- Front end housing of an 86 mm square stepper motor. It carries the motor on the machine and holds the front bearing. Mounting face is z = 0, the motor lies at negative z.
- Machine: 86 mm square face, 73 h7 pilot 1.6 mm high, four M6 cap screws (10 mm heads, put in from the motor's side) on a 69.6 mm square.
- Bearing: 35 × 11 mm, outer ring's front at z = -7; only the ring outside 29 mm may be touched. A 14 mm shaft passes through.
- Stator: face at z = -19, honed 53 H5 bore, eight poles 45° apart, the first on +x. Each pole has six teeth, the middle two 4.5 mm over both. Bearing within 0.05 mm of the bore's axis, with every play and tolerance counted.
- Rotor: 52.84 mm across, turns in that bore with its front at z = -22.
- Windings: 12.9 mm deep from the stator, from radius 28.5 mm out to an octagon 39.1 mm from the axis.
- Four M4 screws at (25.2, 38.4) and its quarter turns; heads 7 mm wide, 3.8 mm high with washer, below the face.
- Loads: 300 N radial, 110 N forward, 10 N m.
- 20,000 a year.

The bearing has to sit true to a bore that this part only touches at its end, so I put both fits on one boss. Eight ribs reach 52.99 mm and enter the bore by 2 mm, each spanning the two middle teeth of a pole. The seat is 35.01 mm, turned in the same chucking. With the ribs to js6, the seat to JS6 and 0.02 mm of run-out between them, the bearing lies at most 0.016 + 0.015 + 0.010 = 0.041 mm off the bore's axis. A solid ring from seat to bore would be 9 mm thick and prone to pores; the ribbed boss has a 3.2 mm wall.

At this volume A380 die casting pays. It asks for 1° of draft outside, 2° or more on the cores and 0.4 mm of stock on turned faces. The pilot and flange face are then turned from the finished seat.

The flange is 10.5 mm thick. Behind it the corners are cut back with a 7 mm radius, which clears the M6 heads by about 0.5 mm. The tie screws sit in pockets 5 mm deep, so their heads end 1.2 mm below the face. The four corner lugs without a screw are cored out.

The model, in CadQuery:

```python
"""Front bell."""

from math import cos, hypot, radians, sin, tan
import cadquery as cq

FRAME, FLANGE_T, FLANGE_R = 86, 10.5, 4.5
MOUNT_PITCH, MOUNT_D = 69.6, 6.5
PILOT_D, PILOT_H = 73, 1.6
RECESS_D, RECESS_DEPTH, RECESS_SLOPE = 53.5, 0.8, 1.2
OPENING_D = 17.6
FRONT_L = 19
STACK_L = 80
RELIEF = 29
RELIEF_R = 7
SHOULDER_R = 4.5
STACK_FRONT = -FRONT_L
STACK_MID = STACK_FRONT - STACK_L / 2
TIE_AT = (25.2, 38.4)  # the first of four, a quarter turn apart
POCKET_W, POCKET_DEPTH = 8.8, 5
TIE_HOLE_D = 4.5
DRAFT, CORE_DRAFT, STOCK, CAST_R, LEAD_IN, EDGE = 1, 2, 0.4, 1, 0.5, 0.3
ROOM, ROOM_R = 40.6, 4  # octagonal room for the end turns, from the axis to a side
FRONT_LEDGE = -5.8
FRONT_FLOOR = -2.6
WELL_D = 72
BOSS_D, RIB_W, SPIGOT_L = 41.5, 4.6, 2  # eight ribs on the bearing boss centre the bell in the stator's bore
SPIGOT_PLAY, SEAT_PLAY, SHOULDER_D = 0.01, 0.01, 29
CORED_D, CORED_DEPTH = 4.5, 14  # the four lugs without a screw are cored out
SHEET = 0.5
POLES = 8
BORE_D = 53
SETS = 3
CORE_SHEETS = 20
MAGNET_T = 3
SET_SPACER_T = 2
SEAT_SPARE = 1  # the rotor's seat on the shaft is this much longer than the cores, magnets and spacers on it
CORE_L = CORE_SHEETS * SHEET
SET_L = 2 * CORE_L + MAGNET_T
ROTOR_L = SETS * SET_L + (SETS - 1) * SET_SPACER_T + SEAT_SPARE
ROTOR_FRONT = STACK_MID + ROTOR_L / 2
BEARING_D = 35
BEARING_W = 11
COLLAR_L = 4
FRONT_BEARING = ROTOR_FRONT + COLLAR_L  # the front bearing's rear face
FRONT_SEAT = FRONT_BEARING + BEARING_W


def polar(r, angle):
    return r * cos(radians(angle)), r * sin(radians(angle))


def turned(point, angle):
    x, y, *rest = point
    c, s = polar(1, angle)
    return (x * c - y * s, x * s + y * c, *rest)


def off_axis(point):
    return hypot(point.X, point.Y)


def around(points, count):
    return [turned(p, 360 * k / count) for k in range(count) for p in points]


def level(z):
    return cq.Workplane("XY", origin=(0, 0, z))


def rounded(corners):
    """A sketch through corners (x, y) or (x, y, radius)."""
    sketch = cq.Sketch().face(cq.Wire.makePolygon([cq.Vector(*c[:2]) for c in corners], close=True))
    for radius in sorted({c[2] for c in corners if len(c) > 2}):
        spots = [c[:2] for c in corners if c[2:] == (radius,)]
        sketch = (
            sketch.reset()
            .vertices()
            .filter(lambda v: any(hypot(v.X - x, v.Y - y) < 1e-6 for x, y in spots))
            .fillet(radius)
        )
    return sketch.reset()


def ring(profile):
    """A solid of revolution about z through (r, z) or (r, z, radius)."""
    return cq.Workplane("XZ").placeSketch(rounded(profile)).revolve(360, (0, 0, 0), (0, 1, 0))


def flange_corners(inset):
    half = FRAME / 2 - inset
    return around([(half, half, FLANGE_R - inset)], 4)


def body_corners(inset):
    """The outline of stator and bell: a square with four relieved corners."""
    half, relief = FRAME / 2 - inset, RELIEF - inset
    shoulder_r = SHOULDER_R - inset
    return around([(half, -relief, shoulder_r), (half, relief, shoulder_r), (relief, relief, RELIEF_R + inset)], 4)


def octagon(apothem, radius):
    return rounded(around([(apothem, apothem * tan(radians(180 / POLES)), radius)], POLES))


TIE_HOLES = around([TIE_AT], 4)
SPARE_HOLES = around([TIE_AT[::-1]], 4)


def boss_sketch(grown):
    sketch = cq.Sketch().circle(BOSS_D / 2 + grown)
    for k in range(POLES // 2):
        sketch = sketch.rect(BORE_D + 2 * (STOCK + grown), RIB_W + 2 * grown, angle=360 / POLES * k)
    return (
        sketch.clean()
        .vertices()
        .filter(lambda v: off_axis(v) > BORE_D / 2)
        .fillet(LEAD_IN + grown)
        .reset()
        .vertices()
        .filter(lambda v: off_axis(v) < BOSS_D / 2 + grown + 0.1)
        .fillet(2 * CAST_R - grown)
        .reset()
    )


def bearing_boss(floor, seat):
    """The ribbed boss as cast, hanging from the floor at z = floor; the stack's face is z = 0."""
    tip, lean = -SPIGOT_L - STOCK, tan(radians(CORE_DRAFT))
    mouth, shoulder = BEARING_D / 2 - STOCK, seat - STOCK
    sections = [boss_sketch((z - tip) * lean).moved(cq.Location(cq.Vector(0, 0, z))) for z in (tip, floor)]
    return (
        cq.Workplane("XY")
        .placeSketch(*sections)
        .loft(ruled=True)
        .union(level(floor).circle(BORE_D / 2 + 3).extrude(LEAD_IN))
        .edges()
        .filter(lambda e: abs(e.Center().z - floor) < 1e-3 and e.Length() < BORE_D)
        .fillet(CAST_R)
        .cut(ring([(0, tip), (mouth, tip), (mouth - (shoulder - tip) * lean, shoulder, CAST_R), (SHOULDER_D / 2, shoulder),
                   (SHOULDER_D / 2 - (floor - shoulder) * lean, floor, CAST_R), (0, floor)]))
    )


def inner_cuts(seat):
    """What the lathe takes off a bell's inner side: joint face, spigot and bearing seat. The stack's face is z = 0."""
    spigot, bore, tip = (BORE_D - SPIGOT_PLAY) / 2, (BEARING_D + SEAT_PLAY) / 2, -SPIGOT_L
    return ring([(0, tip - 1), (FRAME, tip - 1), (FRAME, 0), (ROOM - 3, 0), (ROOM - 3, LEAD_IN), (spigot, LEAD_IN), (spigot, tip + LEAD_IN),
                 (spigot - LEAD_IN, tip), (bore + LEAD_IN, tip), (bore, tip + LEAD_IN), (bore, seat), (0, seat)])


def screw_pockets():
    """Four pockets for the tie screws' heads, each open to another edge of the flange."""
    height = POCKET_DEPTH + STOCK
    length, width = 2 * POCKET_W - STOCK, POCKET_W - STOCK
    spread = 2 * height * tan(radians(CORE_DRAFT))
    pocket = (
        level(-POCKET_DEPTH)
        .center(TIE_AT[0], TIE_AT[1] + POCKET_W / 2)
        .slot2D(length, width, 90)
        .workplane(offset=height)
        .slot2D(length + spread, width + spread, 90)
        .loft(ruled=True)
    )
    pockets = pocket
    for k in range(1, 4):
        pockets = pockets.union(pocket.rotate((0, 0, 0), (0, 0, 1), 90 * k))
    return pockets


def drafted(corners, depth):
    """An outline at the top of the stock, drawn in by the draft on its way down."""
    lower = rounded(corners(depth * tan(radians(DRAFT)))).moved(cq.Location(cq.Vector(0, 0, -depth)))
    return level(STOCK).placeSketch(rounded(corners(0)), lower).loft(ruled=True)


def front_outside():
    """Flange and skirt of the front bell; the die parts at the flange's face."""
    return drafted(flange_corners, FLANGE_T + STOCK).union(drafted(body_corners, FRONT_L + 2 * STOCK))


def front_casting():
    mouth = STACK_FRONT - STOCK
    recess, floor = RECESS_D / 2, PILOT_H - RECESS_DEPTH
    pilot = ring([(0, 0), (PILOT_D / 2 + STOCK + 0.1, 0), (PILOT_D / 2 + STOCK, PILOT_H), (recess, PILOT_H), (recess - RECESS_SLOPE, floor), (0, floor)])
    room = (
        level(mouth)
        .placeSketch(octagon(ROOM, ROOM_R))
        .extrude(FRONT_LEDGE - mouth, taper=CORE_DRAFT)
        .edges(">Z")
        .fillet(CAST_R)
        .union(level(FRONT_LEDGE).circle(WELL_D / 2).extrude(FRONT_FLOOR - FRONT_LEDGE, taper=3 * CORE_DRAFT))
        .edges(">Z")
        .fillet(2 * CAST_R)
    )
    boss = bearing_boss(FRONT_FLOOR - STACK_FRONT, FRONT_SEAT - STACK_FRONT).translate((0, 0, STACK_FRONT))
    opening = level(FRONT_FLOOR).circle(OPENING_D / 2 - STOCK).extrude(PILOT_H - FRONT_FLOOR, taper=CORE_DRAFT)
    mounts = (
        level(-FLANGE_T)
        .rarray(MOUNT_PITCH, MOUNT_PITCH, 2, 2)
        .circle(MOUNT_D / 2 - STOCK / 2)
        .extrude(FLANGE_T + STOCK, taper=CORE_DRAFT)
    )
    cores = level(mouth).pushPoints(SPARE_HOLES).circle(CORED_D / 2).extrude(CORED_DEPTH, taper=CORE_DRAFT)
    return (
        front_outside()
        .union(pilot)
        .cut(room)
        .union(boss)
        .cut(screw_pockets())
        .cut(opening)
        .cut(mounts)
        .cut(cores)
    )


pilot = PILOT_D / 2
bell = (
    front_casting()
    .cut(inner_cuts(FRONT_SEAT - STACK_FRONT).translate((0, 0, STACK_FRONT)))
    .cut(ring([(pilot, 0), (FRAME, 0), (FRAME, PILOT_H), (pilot - LEAD_IN, PILOT_H), (pilot, PILOT_H - LEAD_IN)]))
    .copyWorkplane(level(PILOT_H))
    .pushPoints([(0, 0)])
    .hole(OPENING_D)
    .copyWorkplane(level(0))
    .rarray(MOUNT_PITCH, MOUNT_PITCH, 2, 2)
    .cskHole(MOUNT_D, MOUNT_D + 2 * EDGE, 90, FLANGE_T + 1)
    .pushPoints(TIE_HOLES)
    .hole(TIE_HOLE_D)
)

result = bell
```
